- Hollow shaft that turns a table when two opposed racks push it. Heights are from the housing's base.
- Racks: module 0.8, 20 degrees, pitch lines 8.8 mm either side of the axis, centred at 18.5. Each pushes with up to 346 N.
- Lower bearing 15 × 24 × 5, from 3 to 8; it must not locate the shaft endwise.
- Upper bearing 35 × 47 × 7, from 37.5 to 44.5. The table's hub enters its bore from above, down to 41.45, and clamps the inner ring against this part.
- Table joint: six M5 on a 21 mm circle and a 3 × 8 pin 14 mm from the axis, midway between two of them.
- Keep 10 mm or more clear through the axis for tubes.
- Goes in from above, between racks already in place.
- Housing cavity: 24.6 mm diameter up to 35.2, 44 above.
- 5,000 a year.

The pitch lines fix 22 teeth. At up to 780 MPa on the flanks they must be hard, so I use 42CrMo4, turned, hobbed and induction hardened, with both journals ground in one holding.

A 12 mm bore leaves 1.8 mm under the tooth roots. The thinnest driving section is the neck, 15 over 12 mm: 6.1 N m there gives about 16 MPa in shear. That neck is 13.1 mm long, so a 24 mm hob runs out before it reaches the head.

The head's 37.6 mm flange carries the inner ring. Its journal is a light press fit and stops at 41.2, 0.25 short of the table's hub, so the screws clamp the ring and not the hub.

Below, the tail is 0.01 mm under the bearing's bore and slides in by hand. The collar stays 0.3 mm above that ring, so the shaft floats there. The rack tips stand 16 mm apart, and the 17 mm collar meets them first. It passes because the tooth gaps run on through it, but its end is square, so the shaft must be turned until those gaps face the rack teeth. The coned tooth ends above it then ease in the full depth.

The model, in build123d:

```python
"""Pinion."""

import math
from collections import namedtuple
from build123d import *

Thread = namedtuple("Thread", "d pitch drill")
M5 = Thread(5, 0.8, 4.2)
DRILL_POINT = 140
LEAD = 0.3  # lead-in chamfer at threads, seats and spigots
BORE_Z = 18.5
PILOT_DEPTH = 3
Bearing = namedtuple("Bearing", "bore outside width inner_land outer_land")
LOWER, UPPER = Bearing(15, 24, 5, 17.9, 21.1), Bearing(35, 47, 7, 38.6, 43.4)
UPPER_Z = 37.5
INNER_SHOULDER_D = 37.6
JOURNAL_FIT = 0.005
TAIL_PLAY = 0.01  # the tail is g6 and the housing's seat for the upper bearing H7, so the pinion goes in and comes out by hand
COLLAR_GAP = 0.3  # above the lower ring, so that the bearings never pinch each other
TAIL_D = LOWER.bore - TAIL_PLAY
COLLAR_Z = PILOT_DEPTH + LOWER.width + COLLAR_GAP
JOURNAL_D = UPPER.bore + JOURNAL_FIT
MODULE, TEETH, PRESSURE_ANGLE, BACKLASH = 0.8, 22, 20, 0.04
PITCH_R = MODULE * TEETH / 2
TIP_R, ROOT_R = PITCH_R + MODULE, PITCH_R - 1.25 * MODULE
SHAFT_BORE = 12  # for the load's tubes and wires
FACE_W, HEAD_Z, NECK_D, NECK_R = 8.8, 36, 15, 1.5  # the teeth end a hob's radius and more below the head
COLLAR_D, JOINT_Z = 17, 41.2
PIN_D = 3
PIN_R = 14
PIN_FIT = 0.02
HUB_PCD = 21
HUB_SCREWS = 6
HUB_START = 30
SIDES = (-1, 1)
DOWN = (Align.CENTER, Align.CENTER, Align.MAX)


def polar(r, angle):
    return r * math.cos(math.radians(angle)), r * math.sin(math.radians(angle))


def circle_of(d, count, start=0):
    return [polar(d / 2, start + 360 * k / count) for k in range(count)]


def tan(angle):
    return math.tan(math.radians(angle))


TABLE_SCREWS = circle_of(HUB_PCD, HUB_SCREWS, HUB_START)


def tapped_hole(thread, depth, drilled=0, pointed=True):
    """A chamfered thread at each current location; a blind one has its tap drill's hole below it."""
    CounterSinkHole(thread.d / 2, thread.d / 2 + LEAD, depth, 90)
    if drilled:
        Hole(thread.drill / 2, drilled)
    if drilled and pointed:
        point = thread.drill / 2 / tan(DRILL_POINT / 2)
        with Locations((0, 0, -drilled)):
            Cone(0, thread.drill / 2, point, align=DOWN, mode=Mode.SUBTRACT)


def half_section(corners):
    """Half the section of a round piece, from (diameter, height) or (diameter, height, chamfer)."""
    with BuildSketch(Plane.XZ) as section:
        with BuildLine():
            Polyline([(d / 2, z) for d, z, *_ in corners], close=True)
        make_face()
        for d, z, *size in corners:
            if size:
                chamfer(section.vertices().sort_by_distance((d / 2, z, 0))[0], size[0])
    return section.sketch


def tooth_gap():
    """One involute gap of the pinion, about +x."""
    base = PITCH_R * math.cos(math.radians(PRESSURE_ANGLE))

    def involute(r):
        angle = math.acos(base / r)
        return math.tan(angle) - angle

    def half(r):
        return math.degrees((math.pi * MODULE / 2 + BACKLASH) / (2 * PITCH_R) + involute(r) - involute(PITCH_R))

    radii = [base + (TIP_R + MODULE / 8 - base) * (k / 6) ** 2 for k in range(7)]
    with BuildSketch() as gap:
        with BuildLine():
            right, left = [Spline([polar(r, side * half(r)) for r in radii]) for side in SIDES]
            Polyline(right @ 0, polar(ROOT_R, -half(base)), polar(ROOT_R, half(base)), left @ 0)
            Line(right @ 1, left @ 1)
        make_face()
    return gap.sketch


low, high = BORE_Z - FACE_W / 2, BORE_Z + FACE_W / 2
with BuildPart() as pinion:
    revolve(half_section([
        (SHAFT_BORE, PILOT_DEPTH, LEAD), (TAIL_D, PILOT_DEPTH, LEAD), (TAIL_D, COLLAR_Z), (COLLAR_D, COLLAR_Z),
        (COLLAR_D, low - (TIP_R - COLLAR_D / 2)), (2 * TIP_R, low), (2 * TIP_R, HEAD_Z),
        (INNER_SHOULDER_D, HEAD_Z), (INNER_SHOULDER_D, UPPER_Z), (JOURNAL_D, UPPER_Z),
        (JOURNAL_D, JOINT_Z, LEAD), (SHAFT_BORE, JOINT_Z, LEAD),
    ]), Axis.Z)
    with BuildSketch(Plane.XZ), Locations((NECK_D / 2, high)):
        RectangleRounded(TIP_R, HEAD_Z - high, NECK_R, align=(Align.MIN, Align.MIN))
    revolve(axis=Axis.Z, mode=Mode.SUBTRACT)
    with BuildSketch(Plane.XY.offset(COLLAR_Z)):
        gap = tooth_gap()
        with PolarLocations(0, TEETH, start_angle=180 / TEETH):
            add(gap)
    extrude(amount=high + NECK_R - COLLAR_Z, mode=Mode.SUBTRACT)
    with Locations(Plane.XY.offset(JOINT_Z)):
        with Locations(TABLE_SCREWS):
            tapped_hole(M5, JOINT_Z - HEAD_Z + NECK_R)
        with Locations((PIN_R, 0)):
            CounterSinkHole((PIN_D - PIN_FIT) / 2, PIN_D / 2 + LEAD, JOINT_Z - HEAD_Z, 90)

result = pinion.part
```
